Staff run the robot from its back: they key in a table, read the charge, switch it on, plug in the charger and, in a hurry, hit the stop. One plate should carry these five units.

It closes a window 110 wide and 176 high in a flat of the torso. The flat is still about 180 wide at 105 above and below the window's middle. M5 inserts lie 67 to each side, 76 above and below the middle; their heads stand 1 proud, with a foam gasket between.

- Keypad: face 84 square, body 59 square, M3 screws at ±37.
- Display: face 48 by 44, body 40 by 22, M3 screws 17 above and below.
- Stop button: 22 thread, mushroom 40 across.
- Switch: 19 thread. Charge socket: 16 thread.

All bodies and nuts must clear the window's edge. Allow for a 100 N slap on the stop, and for wet cloths. 150 a year.

Five different cut-outs at 150 a year are a job for the laser. I take 3 mm aluminium 5052: stiff enough for a slap on the stop, thick enough for six turns of M3 thread, and anodised against wet cloths. Tapping the plate saves nuts behind the keypad and display.

The plate is 156 by 204 with 22 mm corners, which laps the window by 23 and 14 and covers the gasket. Its four 6.6 holes give the M5 screws play, as the torso is a moulding.

The keypad sits 4 below the middle. The stop goes above it at the left, where its mushroom clears the keypad by 4 and the display by 12. Switch and charge socket go at the foot, 28 to each side, so the charger's lead hangs clear of the keys. Holes are 22.3, 19.2 and 16.2, and the nuts behind all stay inside the window.

CAD program (FreeCAD, mm):

```python
"""Control panel."""

import FreeCAD as App
import Part
from FreeCAD import Vector

WIDE_HOLE = 6.6
PANEL_W = 156
PANEL_H = 204
PANEL_R = 22
PANEL_T = 3
PANEL_SCREWS = [(x, y) for x in (-67, 67) for y in (-76, 76)]
KEYPAD_AT, STOP_AT, DISPLAY_AT, SWITCH_AT, SOCKET_AT = (0, -4), (-26, 62), (30, 62), (-28, -68), (28, -68)  # on the control panel
KEYPAD_CUT = 62
KEYPAD_SCREWS = [(x, y) for x in (-37, 37) for y in (-37, 37)]
DISPLAY_BODY = (40, 22, 12)
DISPLAY_SCREWS = [(0, -17), (0, 17)]


def rounded_box(at, w, h, r, z, t):
    """Box centred on at in x and y, with its upright edges rounded."""
    box = Part.makeBox(w, h, t, Vector(at[0] - w / 2, at[1] - h / 2, z))
    upright = [e for e in box.Edges if e.BoundBox.ZLength > t / 2]
    return box.makeFillet(r, upright)


def hole(at, d, offset=(0, 0)):
    """Cutter for a round hole through the panel."""
    return Part.makeCylinder(d / 2, PANEL_T + 2, Vector(at[0] + offset[0], at[1] + offset[1], -1))


def window(at, w, h, r):
    """Cutter for a rounded rectangular opening through the panel."""
    return rounded_box(at, w, h, r, -1, PANEL_T + 2)


panel = rounded_box((0, 0), PANEL_W, PANEL_H, PANEL_R, 0, PANEL_T)

cuts = [hole(p, WIDE_HOLE) for p in PANEL_SCREWS]
cuts.append(window(KEYPAD_AT, KEYPAD_CUT, KEYPAD_CUT, 2))
cuts += [hole(KEYPAD_AT, 3, p) for p in KEYPAD_SCREWS]
cuts.append(window(DISPLAY_AT, DISPLAY_BODY[0] + 2, DISPLAY_BODY[1] + 2, 2))
cuts += [hole(DISPLAY_AT, 3, p) for p in DISPLAY_SCREWS]
cuts.append(hole(STOP_AT, 22.3))  # IEC 60947-5-1 hole, 22 mm
cuts.append(hole(SWITCH_AT, 19.2))
cuts.append(hole(SOCKET_AT, 16.2))  # GX16 socket

result = panel.cut(cuts)
Part.show(result)
```
